- Encloses the back of a drone's power distribution board, where converters and fuses stand, and mounts the board on the frame.
- Datum: centre of the cross member's front face; x sideways, z up. The face has M4 threads at x = -110, 0 and 110, z = ±20.
- Board: 280 × 112 mm, centred at z = 10, its back 15 mm ahead of the face. Measured from its own centre, it has 3.2 mm holes at (±60, ±48), (±132, ±48), (±25, 0), (±53, 0) and (±103, 0).
- A 1.5 mm silicone gasket runs round the board's edge, and seals when squeezed to 1.2 mm.
- The board and its modules weigh about 1 kg. It carries 52 V and several hundred amperes.
- Rain and fertilizer dust may reach the outside.
- 20,000 a year.

Fuses and heavy currents call for a plastic that puts itself out, so the tray is PA6-GF30 in a V0 grade. As an insulator it also keeps the board's back away from the metal frame.

It is a shallow injection-moulded box with the board's own outline, 2.5 mm walls and 1° of draft. Fourteen posts rise from the floor under the board's holes, with pilots for 2.9 mm tapping screws. They stand 1 mm above the rim, so tightening the board squeezes the gasket to that at the screws, and no further. Between screws up to 120 mm apart, solid silicone would push with over 1 N/mm, bow the 2.4 mm thick board and so lose much of the 0.3 mm of squeeze that the seal needs, and the joint could leak. The gasket's designer is therefore asked for soft closed-cell silicone sponge, 1.5 mm thick, that needs no more than 0.05 N/mm² at 1 mm. On the 2.5 mm wide rim that makes 0.125 N/mm, which bows the board by less than 0.2 mm, so the gasket stays squeezed to 1.2 mm or less all round. The middle posts also support the board under its modules.

Floor to board leaves 12.5 mm for converters and fuses, but only 8.5 mm over the heads of the six screws that hold the tray, which touch the metal frame. Six 4.5 mm holes in the floor take the M4 screws into the cross member. That size leaves 0.5 mm for scatter between holes up to 224 mm apart. Rain that creeps between floor and cross member could pass through the 0.25 mm round each screw and reach the live board, so each screw's head is bedded in alkoxy-curing silicone sealant, which doesn't corrode copper, before the board goes on.

CAD program (build123d, mm):

```python
"""Power tray. Origin: centre of the board's back, 15 mm ahead of the brief's datum and 10 mm above it; x sideways, y up, z forward."""

import math
from build123d import *

UP = (0, 0, 1)
DOWN = (0, 0, -1)
SIDES = (-1, 1)
WALL = 2.5  # moulded shells
DRAFT = 1
GASKET_T = 1  # squeezed, at the screws; between them the board bows by less than 0.2
POWER_BOARD = (280, 112)
POWER_RISE = 10
TRAY_DEPTH = 15
POWER_SCREWS, TRAY_SCREWS = [(x, y) for x in (-132, -60, 60, 132) for y in (-48, 48)], [(x, w - POWER_RISE) for x in (-110, 0, 110) for w in (-20, 20)]
TRAY_HOLE = 4.5  # ISO 273 medium for M4; the screws' heads are bedded in sealant
MODULES = (-78, 0, 78)
MODULE_SCREW = 25


def level(z):
    return Plane.XY.offset(z)


def outline(points, r=0):
    """A polygon; a third number is that corner's own radius."""
    clockwise = sum(a[0] * b[1] - a[1] * b[0] for a, b in zip(points, [*points[1:], points[0]])) < 0
    with BuildSketch() as shape:
        Polygon(*[p[:2] for p in (points[::-1] if clockwise else points)], align=None)
        for p in points:
            if radius := p[2] if len(p) > 2 else r:
                fillet(shape.vertices().sort_by_distance((*p[:2], 0))[0], radius)
    return shape.sketch


def oblong(u0, u1, v0, v1, r=0):
    return outline([(u0, v0), (u1, v0), (u1, v1), (u0, v1)], r)


def centred(w, h, r=0):
    return oblong(-w / 2, w / 2, -h / 2, h / 2, r)


def inset(sketch, by):
    with BuildSketch() as shape:
        add(sketch)
        offset(amount=-by, kind=Kind.INTERSECTION)
    return shape.sketch


def prism(sketch, plane, depth, draft=0, both=False):
    """The sketch extruded from the plane, narrowing by its draft."""
    with BuildPart() as solid:
        extrude(sketch, abs(depth), taper=draft)
        if both or depth < 0:
            mirror(about=Plane.XY, mode=Mode.ADD if both else Mode.REPLACE)
    return plane * solid.part


def pad(*how, **words):
    add(prism(*how, **words))


def pocket(*how, **words):
    cut(prism(*how, **words))


def cut(*solids):
    add(list(solids), mode=Mode.SUBTRACT)


def turned(profile, at=(0, 0, 0), along=UP):
    """A profile of radii and heights, revolved."""
    with BuildPart() as solid:
        revolve(Plane.XZ * outline(profile), Axis.Z)
    return Plane(at, z_dir=along) * solid.part


def peg(at, along, d, length, draft=0):
    """A round boss or pin that narrows by its draft."""
    return turned([(0, 0), (d / 2, 0), (d / 2 - length * math.tan(math.radians(draft)), length), (0, length)], at, along)


TRAY_POSTS = [*POWER_SCREWS, *[(x + side * MODULE_SCREW, 0) for x in MODULES for side in SIDES]]

rim, deep = centred(*POWER_BOARD, 5), TRAY_DEPTH - GASKET_T
with BuildPart() as piece:
    pad(rim, level(-GASKET_T), -deep, DRAFT)
    pocket(inset(rim, WALL), level(-GASKET_T), WALL - deep, DRAFT)
    add([peg((x, y, 0), DOWN, 6.4, TRAY_DEPTH - WALL, -DRAFT) for x, y in TRAY_POSTS])
    cut(*[peg((x, y, 0), DOWN, 2.3, TRAY_DEPTH - WALL, 0.5) for x, y in TRAY_POSTS], *[peg((x, y, -TRAY_DEPTH), UP, TRAY_HOLE, WALL) for x, y in TRAY_SCREWS])

result = piece.part
```
